First gear on five small motors in a floor robot: two wheels, a roller, a side brush and a mop.

- Sits on a knurled ⌀2.3 steel shaft and must not slip at 20 mN m, the worst of the five drives.
- The shaft stands 8 mm or more out of the motor's face; the first 2.3 mm must stay free.
- Drives an acetal gear of 42 teeth, module 0.6, pressure angle 20°, 3 mm wide, with its profile shifted inward by 0.3 module. Centre distance 16.2 mm, ratio 3.5:1.
- Runs at up to 13,000 rpm, indoors, in a closed and greased case.
- Pressed on by machine.
- 1,500,000 a year.

The ratio of 3.5:1 against 42 teeth gives 12 teeth. An unshifted 12-tooth gear would be undercut at the root. Shifting the profile out by 0.3 module prevents that, and it cancels the wheel's shift, so the centres stay at 16.2 mm.

At 20 mN m the teeth carry 0.020 / 0.0036 = 5.6 N, which is light work for acetal. It also runs quietly, and at this number moulding is the cheapest way to make teeth.

- The bore is 2.24 mm, so it grips the knurl with 0.06 mm of interference. About 1.9 mm of plastic is left between bore and tooth root to hold that grip.
- The gear is 5 mm long, though its mate is only 3 mm wide. The extra length holds on the shaft.
- A small chamfer at one end leads the shaft in, so it is pressed on from that end.

The part in build123d (millimetres):

```python
"""Motor pinion."""

from functools import cache
from math import acos, atan2, cos, degrees, hypot, pi, radians, sin, tan
from build123d import *

DRAFT = 0.5
ADD = Mode.ADD
CUT = Mode.SUBTRACT
PLANES = {"z": (Plane.XY, 1), "x": (Plane.YZ, 1), "y": (Plane.XZ, -1)}  # outlines lie in (x, y), (y, z), (x, z)


def polar(radius, angle, centre=(0, 0)):
    return centre[0] + radius * cos(radians(angle)), centre[1] + radius * sin(radians(angle))


def bearing(a, b):
    return degrees(atan2(b[1] - a[1], b[0] - a[0]))


def mitre(before, after, by):
    """The shift of a corner whose two sides, with these normals, move out by so much."""
    return polar(by / cos(radians((after - before + 180) % 360 - 180) / 2), before + ((after - before + 180) % 360 - 180) / 2)


def hull(*circles):
    """An outline: a belt laid anticlockwise round circles (place, radius); a negative radius is a hollow."""
    return tuple((*place, radius) for place, radius in circles)


def disc(place, d):
    return hull((place, d / 2))


def discs(places, d):
    return [disc(place, d) for place in places]


def profile(shape, grow=0):
    """The sketch of an outline, grown or shrunk all round."""
    if len(shape) == 1:
        return Face(Wire.make_circle(shape[0][2] + grow, Plane((*shape[0][:2], 0))))
    normals = [bearing(a, b) - degrees(acos((a[2] - b[2]) / hypot(b[0] - a[0], b[1] - a[1]))) for a, b in zip(shape, shape[1:] + shape[:1])]
    corners = []
    for (x, y, r), before, after in zip(shape, normals[-1:] + normals[:-1], normals):
        radius = max(r + grow, 0.2) if r > 0 else min(r + grow, -0.2) if r < 0 else 0
        dx, dy = mitre(before, after, r + grow - radius) if radius != r + grow else (0, 0)
        sweep = (after - before) % 360 if r > 0 else -((before - after) % 360)
        corners.append([polar(radius, before + sweep * k, (x + dx, y + dy)) for k in ((0, 0.5, 1) if r else (0,))])
    edges = []
    for corner, following in zip(corners, corners[1:] + corners[:1]):
        edges += [Edge.make_three_point_arc(*corner)] if len(corner) == 3 else []
        edges.append(Edge.make_line(corner[-1], following[0]))
    return Face(Wire(edges))


def block(shape, start, end, grow=0, draft=DRAFT, along="z", edge=0):
    """An outline extruded from start to end. It narrows by its draft, and its far edge may be rounded."""
    plane, sign = PLANES[along]
    near, shrink = profile(shape, grow).moved(Pos(0, 0, sign * start)), abs(end - start) * tan(radians(draft))
    way = 1 if sign * end > sign * start else -1
    if not draft:
        solid = Solid.extrude(near, (0, 0, sign * (end - start)))
    elif len(shape) == 1:
        radius = shape[0][2] + grow
        solid = Solid.make_cone(radius, radius - shrink, abs(end - start), Plane((*shape[0][:2], sign * start), z_dir=(0, 0, way)))
    else:
        solid = Solid.make_loft([near.outer_wire(), profile(shape, grow - shrink).moved(Pos(0, 0, sign * end)).outer_wire()], ruled=True)
    if edge:
        solid = solid.fillet(edge, solid.faces().sort_by(Axis.Z)[-(way > 0)].edges())
    return solid.moved(plane.location)


def pad(shapes, start, end, mode=ADD, **how):
    """Adds one outline, or a list of them, to the part that is being built."""
    add([block(shape, start, end, **how) for shape in (shapes if isinstance(shapes, list) else [shapes])], mode=mode)


def pocket(shapes, mouth, floor, **how):
    pad(shapes, mouth, floor, CUT, **how)


def bore(places, d, mouth, floor, along="z"):
    """Plain round holes, without draft."""
    pocket(discs(places, d), mouth, floor, draft=0, along=along)


MODULE, PRESSURE_ANGLE, BACKLASH = 0.6, 20, 0.1
PINION = 12
SHIFT = 0.3  # profile shift: out on the pinions, in on the wheels
PINION_FACE = 5
MOTOR_SHAFT = 2.3


def shift(teeth):
    return SHIFT if teeth == PINION else -SHIFT


def tip(teeth):
    return MODULE * (teeth / 2 + 1 + shift(teeth))


@cache
def teeth_of(teeth):
    """The sketch of a spur gear; each involute flank is an arc through three of its points."""
    pitch, angle = MODULE * teeth / 2, radians(PRESSURE_ANGLE)
    base, root, top = pitch * cos(angle), tip(teeth) - 2.25 * MODULE, tip(teeth)
    thick = MODULE * (pi / 2 + 2 * shift(teeth) * tan(angle)) - BACKLASH / 2

    def half(r):
        roll = acos(min(base / r, 1))
        return degrees(thick / 2 / pitch + tan(angle) - angle - tan(roll) + roll)

    edges, radii = [], (root, (root + top) / 2, top)
    for k in range(teeth):
        middle, following = 360 * k / teeth, 360 * (k + 1) / teeth
        rise, fall = [polar(r, middle - half(r)) for r in radii], [polar(r, middle + half(r)) for r in radii[::-1]]
        edges += [Edge.make_three_point_arc(*rise), Edge.make_line(rise[-1], fall[0]),
                  Edge.make_three_point_arc(*fall), Edge.make_line(fall[-1], polar(root, following - half(root)))]
    return Face(Wire(edges))


def toothed(teeth, z0, z1):
    extrude(teeth_of(teeth).moved(Pos(0, 0, z0)), z1 - z0, dir=(0, 0, 1))


with BuildPart() as pinion:
    toothed(PINION, 0, PINION_FACE)
    bore([(0, 0)], MOTOR_SHAFT - 0.06, 0, PINION_FACE)
    pocket(disc((0, 0), MOTOR_SHAFT + 0.5), 0, 0.3, draft=45)

result = pinion.part
```
